This plate is the floor of a racing quadcopter's body and the upper jaw that clamps its four arms. From the craft's centre, nose toward −y, M3 arm bolts pass at (±11.6, ±52.6), (±16.2, ±39.9), (±22.9, ±56.7) and (±27.5, ±44.0) mm. M3 screws hold posts at (±15.3, −80), (±15.3, 83) and (±16.75, ±30), and boards at (±15.25, ±15.25); a camera bracket needs two M2 screws at (±4, −59). An upright tail plate enters from above with two tabs, 4.4 × 1.5 mm, at (±9, 76.5).

Each arm runs from its bolts to a rotor axis at (±98.5, ±77), where the rotor lifts 10 N; its inner end lies 94.5 mm from that axis. Propellers sweep 62 mm round those axes. Every gram counts, and 1,000 are needed a year for dry outdoor use.

Everything here is a hole or an edge in one plane, so I rout the plate from 1.5 mm phenolic laminate, which is light and needs no tool of its own.

The outline is about 48 mm wide along the body and swells into a lobe over each arm root. The lobe's edge lies 73 mm from the rotor axis, 11 mm outside the propeller's sweep. A lifting arm pivots on that edge and bears down at its inner end, 21.5 mm further in. The inner end takes 10 × 73 / 21.5 = 34 N, so the edge takes 44 N, and the outer bolts sit only 5 mm behind it.

All M3 holes are 3.2 mm and the M2 holes 2.2 mm. The tab slots are 5.4 × 1.7 mm with round ends, as the cutter leaves them. The tabs bear on those ends with about 0.05 mm of play a side. A 20 mm square window under the boards saves 0.8 g.

The model, in build123d:

```python
"""Deck plate."""

from build123d import *

MOTOR_X, MOTOR_Y, ARM_SWEEP = 98.5, 77, 20
PLATE_T = 1.5
ARM_T = 4
SPACER_L = 5
ARM_BOLT_L = 16  # the craft stands on the ends of its arm bolts
BOTTOM_Z = ARM_BOLT_L - (PLATE_T + ARM_T + SPACER_L + PLATE_T)
ARM_Z = BOTTOM_Z + PLATE_T + SPACER_L
DECK_Z = ARM_Z + ARM_T
M3_HOLE, M2_HOLE, CORNER_R = 3.2, 2.2, 2.5
NOSE_Y = 91.5
LOWER_NOSE, LOWER_NECK, LOWER_WAIST = (22.5, 86.5), (24.5, 68), (24, 28)
END_POST_X, END_POST_Y, MID_POST = 15.3, (-80, 83), (16.75, 30)
TAB_Y = 76.5
TAB_SLOT_X = 9
TAB_SLOT = (9, 1.7)
DECK_WINDOW = 20  # under the stack
TAB_W = 4.4
DECK_SLOT = (TAB_W + 1, TAB_SLOT[1])  # the lower tabs bear on the round ends of their slots
ARM_ROOT = (-82, 10.5)
LOBE_U = -73
ARM_BOLT_U, ARM_BOLT_V = (-78, -90), 6.75
ROTORS = [("rear right", -1, 1, 180 - ARM_SWEEP, -1, 30, 35), ("front right", -1, -1, 180 + ARM_SWEEP, 1, 85, 83),
          ("rear left", 1, 1, ARM_SWEEP, 1, 35, 52), ("front left", 1, -1, -ARM_SWEEP, -1, 75, 13)]
STACK_PITCH = 30.5
CAMERA_Y = -68
BRACKET_HOLE = (4, 9)
ARM_AT = [Pos(x * MOTOR_X, y * MOTOR_Y, DECK_Z) * Rot(Z=sweep) for _, x, y, sweep, *_ in ROTORS]


def on_arm(k, u, v, z=0):
    return tuple((ARM_AT[k] * Pos(u, v, z)).position)


def quartered(x, y):
    return [(a * x, b * y) for b in (-1, 1) for a in (-1, 1)]


def both_sides(half):
    """An outline from its half at +x."""
    return half + [(-x, y) for x, y in reversed(half) if x]


def both_ends(quarter):
    """An outline from its quarter at +x, +y, which runs toward the tail."""
    return both_sides([(x, -y) for x, y in reversed(quarter)] + quarter)


def rounded(points, radius):
    with BuildSketch(mode=Mode.PRIVATE) as outline:
        Polygon(*points, align=None)
        fillet(outline.vertices(), radius)
    face = outline.face()
    return face if face.normal_at().Z > 0 else -face


ARM_HOLES = [(u, s * ARM_BOLT_V) for u in ARM_BOLT_U for s in (-1, 1)]
ARM_BOLTS = [on_arm(k, u, v)[:2] for k in range(4) for u, v in ARM_HOLES]
POSTS = [(s * END_POST_X, y) for y in END_POST_Y for s in (-1, 1)] + quartered(*MID_POST)
STACK = quartered(STACK_PITCH / 2, STACK_PITCH / 2)
TAB_SLOTS = [(s * TAB_SLOT_X, TAB_Y) for s in (-1, 1)]
BRACKET_HOLES = [(s * BRACKET_HOLE[0], CAMERA_Y + BRACKET_HOLE[1]) for s in (-1, 1)]


def lower_outline():
    lobe = [on_arm(2, LOBE_U, v)[:2] for v in (-ARM_ROOT[1], ARM_ROOT[1])]
    return rounded(both_ends([LOWER_WAIST, *lobe, LOWER_NECK, LOWER_NOSE, (0, NOSE_Y)]), CORNER_R)


with BuildPart() as plate:
    with BuildSketch():
        add(lower_outline())
        RectangleRounded(DECK_WINDOW, DECK_WINDOW, 3, mode=Mode.SUBTRACT)
        with Locations(*TAB_SLOTS):
            SlotOverall(*DECK_SLOT, mode=Mode.SUBTRACT)
        with Locations(*ARM_BOLTS, *POSTS, *STACK):
            Circle(M3_HOLE / 2, mode=Mode.SUBTRACT)
        with Locations(*BRACKET_HOLES):
            Circle(M2_HOLE / 2, mode=Mode.SUBTRACT)
    extrude(amount=PLATE_T)

result = plate.part
```
